Wires cross a robot's wrist joint through its hollow, fast-turning rotor. A tube must keep them off the rotor and pass the output's slow rotation to an encoder at the rear. Distances are from the front face of the output flange's web, rearward.

- Output flange: 17 mm bore from 0 to 5 mm; the tube is bonded here, entering from the front.
- Lip seal for a 17 mm shaft at 7.5 to 12.5 mm, turning round the tube at about 3,000 rpm, with grease on one side.
- Rotor bore: 17.5 mm, from 12.5 to 91.5 mm.
- Encoder hub: 15 mm bore, at 92.5 to 98.7 mm. An M3 set screw in it grips the tube.
- Ball bearing: 15 mm bore, at 103.1 to 107.1 mm. The tube must slide in it, as the stack strays by 0.7 mm.
- Wire bundle: needs a clear 12 mm, and no sharp edge where it enters.
- Yearly need: 3,000.

The bore is fixed at 12 mm and the rotor at 17.5, so the wall is thin and I choose C45 steel, turned from tube and ground.

The diameters fall from front to rear, because the tube goes in from the front. A 20 mm collar stops it against the flange. Behind it a 16.97 mm track serves both the bond and the seal. At the seal the rubbing speed is π × 0.017 × 50 = 2.7 m/s, so the track is hard chromed there. A 2 mm long ramp behind it spreads the seal's lip during fitting.

The body drops to 16 mm, 0.75 mm clear of the rotor. The last 16.1 mm is a journal of 14.97 mm, on which hub and bearing slide; the set screw then holds the hub. Its shoulder lies 1 mm before the hub, more than the 0.7 mm of stray. The mouth flares to 15 mm for the wires. Overall length is 109.6 mm.

The model, in FreeCAD:

```python
"""Small cable tube. z = 0 is the mouth of the joint's housing, 2 mm behind the front face of the output flange's web; +z runs rearward."""

import FreeCAD as App
import Part
from FreeCAD import Vector

FIT = 0.015  # on the radius: a pilot under its turned bore


class LIGHT:
    tube = 7.5
    tube_bore = 6
    tube_seal_w = 5


BEARING_W = 7
TUBE_BEARING_W = 4
SPRING_W = 1.5
TUBE_FLOAT = 1  # the cable tube slides so far each way in its rear bearing, and the output hub on the tube; the stack strays by 0.7 at worst
GEAR_FACE, HAT_CAM_FACE = 3, 5.5  # inside the mouth: the face of the gear's output ring, and of a hat gear's wave generator
LOW_PILLAR = 15
HUB_H = 10.5
HUB_T = 5
BOARD_T = 1.6


class SMALL:
    rear = LIGHT
    web = 5
    stack = (42, 58)
    winding = 4
    lip = 1
    brake_h = 12


# the stack, from the gear to the cap
s = SMALL
s.web_front = GEAR_FACE - s.web
s.cam_face = HAT_CAM_FACE
s.rear_bearing = s.stack[1] + s.winding + 1
s.plate_top = s.rear_bearing + BEARING_W + SPRING_W + s.lip
s.brake_top = s.plate_top + s.brake_h
s.hub_z = s.brake_top + 0.5
s.encoder_z = s.brake_top + LOW_PILLAR
s.bracket_z = s.encoder_z + BOARD_T


def section(profile):
    points = [Vector(r, 0, z) for r, z in profile]
    return Part.Face(Part.makePolygon(points + points[:1]))


def chamfered(profile, size=0.4):
    """An anticlockwise profile with a lead-in on each square outside corner."""
    out = []
    for a, b, c in zip(profile[-1:] + profile, profile, profile[1:] + profile[:1]):
        u, v = Vector(b[0] - a[0], b[1] - a[1], 0), Vector(c[0] - b[0], c[1] - b[1], 0)
        shortest = min(u.Length, v.Length)
        u.normalize()
        v.normalize()
        if b[0] > 0 and u.cross(v).z > 0.99 and shortest > 2.2 * size:
            out += [(b[0] - u.x * size, b[1] - u.y * size), (b[0] + v.x * size, b[1] + v.y * size)]
        else:
            out.append(b)
    return out


def turned(profile):
    return section(profile).revolve(Vector(0, 0, 0), Vector(0, 0, 1), 360)


def tube_track(s):
    """The cable tube's ground diameter, bonded into the output flange and running in the inner seal: its radius and its two ends."""
    return s.rear.tube + 1 - FIT, s.web_front, s.cam_face + s.rear.tube_seal_w


def cable_tube_profile(s):
    """Collar with a flared mouth for the wires, track with a ramp for the seal's lip, body, and the journal on which encoder hub and bearing slide."""
    e, (track, front, back), step, end = s.rear, tube_track(s), s.hub_z + HUB_H - HUB_T - TUBE_FLOAT, s.bracket_z + TUBE_BEARING_W + 0.5
    return chamfered([(e.tube_bore + 1.5, front - 2), (e.tube + 2.5, front - 2), (e.tube + 2.5, front), (track, front), (track, back),
                      (e.tube + 0.5, back + 2), (e.tube + 0.5, step), (e.tube - FIT, step), (e.tube - FIT, end), (e.tube_bore, end), (e.tube_bore, front + 0.5)])


result = turned(cable_tube_profile(SMALL))
Part.show(result)
```
